The front of a small robot car rolls on a loose 10 mm steel ball. This cup surrounds the ball and hangs under a circuit board.

All sizes are from the ball's centre, which is 5 mm above the floor. The board's underside is 8.4 mm up. It has two holes, 15 mm apart and centred over the ball, for 2.2 × 6.5 mm tapping screws driven down through its 1.6 mm thickness. A bearing seat of 5.15 mm radius drops in above the ball and passes the load, up to 21 N, straight to the board. Two opposite barbs on the seat reach 6 mm radius, with their upper faces 6.3 mm up. They are 2.7 mm wide and must catch in the cup, on a line turned 50° from the screws.

Ball and seat have to stay in when the cup is off the car. Keep 2 mm or more from the floor. 10,000 a year.

The seat takes the load, so the cup only has to guide and keep the ball. That allows ABS, injection moulded from the top face.

The ball's room has a 5.15 mm radius, 0.15 mm more than the ball. The wall continues to 2.2 mm below the centre, where the mouth is 9.3 mm across: the 10 mm ball cannot fall out, and the cup still clears the floor by 2.8 mm. The skirt slopes in toward the mouth.

Above the ball the bore opens slightly, with a lead-in for the seat. Two windows about 3 mm square, centred 4.9 mm up, catch the barbs; two slides in the mould form them. The ears are 7 mm high, with 1.7 mm pilots 5.8 mm deep. The screws enter 4.9 mm, so they do not bottom.

The model, in CadQuery:

```python
"""Caster cup."""

import math
import cadquery as cq

pcb_t = 1.6
draft_angle = 1
tyre_d = 44
axle_z = tyre_d / 2
motor_h = 10
tapping_pilot = 1.7
under_z = axle_z + motor_h / 2
pillar_h = 12
line_z = under_z - pillar_h - pcb_t
caster_r = 8.3
caster_ear_r = 3.8
caster_pitch = 15
caster_skirt = -0.3
caster_ear_h = 7
window_angle, window_w, window_z = 50, 3, 4.9
ball_d = 10
ball_play = 0.15
caster_lip = -2.2
caster_top = line_z - ball_d / 2


def turned(at, angle, points):
    """Points of a part that stands at a place, turned by an angle."""
    c, s = math.cos(math.radians(angle)), math.sin(math.radians(angle))
    return [(at[0] + x * c - y * s, at[1] + x * s + y * c) for x, y in points]


def row(count, pitch, at=(0, 0), angle=0):
    return turned(at, angle, [((i - (count - 1) / 2) * pitch, 0) for i in range(count)])


room, ears = ball_d / 2 + ball_play, row(2, caster_pitch, angle=window_angle)

# the cup, with a lip that keeps the ball in
cup = (
    cq.Workplane("XZ")
    .polyline([(0, caster_top), (0, caster_lip), (room + 0.8, caster_lip), (caster_r - 0.15, caster_skirt), (caster_r, caster_top)])
    .close()
    .revolve(360, (0, 0), (0, 1))
    .edges("%CIRCLE")
    .edges(">>Z[1]")
    .fillet(1)
)

# ears, blended into the wall of the cup
for x, y in ears:
    ear = cq.Solid.makeCone(caster_ear_r - 0.12, caster_ear_r, caster_ear_h, pnt=cq.Vector(x, y, caster_top - caster_ear_h))
    cup = cup.union(cq.Workplane(obj=ear))
cup = (
    cup.edges("not %LINE")
    .filter(lambda e: e.BoundingBox().zlen > caster_ear_h / 2)
    .fillet(1.5)
)

# room for the ball
cavity = (
    cq.Workplane("XZ")
    .moveTo(0, -room)
    .threePointArc((room * math.sqrt(0.5), -room * math.sqrt(0.5)), (room, 0))
    .lineTo(room + 0.1, caster_top - 0.4)
    .lineTo(room + 0.4, caster_top)
    .lineTo(0, caster_top)
    .close()
    .revolve(360, (0, 0), (0, 1))
)

caster_window = (
    cq.Workplane("YZ", origin=(-(caster_r + 0.5), 0, window_z))
    .rect(window_w + 0.1, window_w + 0.1)
    .extrude(4.2, taper=draft_angle)
)

cup = cup.cut(cavity).cut(caster_window).cut(caster_window.mirror("YZ", (0, 0, 0)))

pilots = (
    cq.Workplane("XY", origin=(0, 0, caster_top))
    .pushPoints(ears)
    .circle(tapping_pilot / 2)
    .extrude(-(caster_ear_h - 1.2))
)

result = cup.cut(pilots)
```
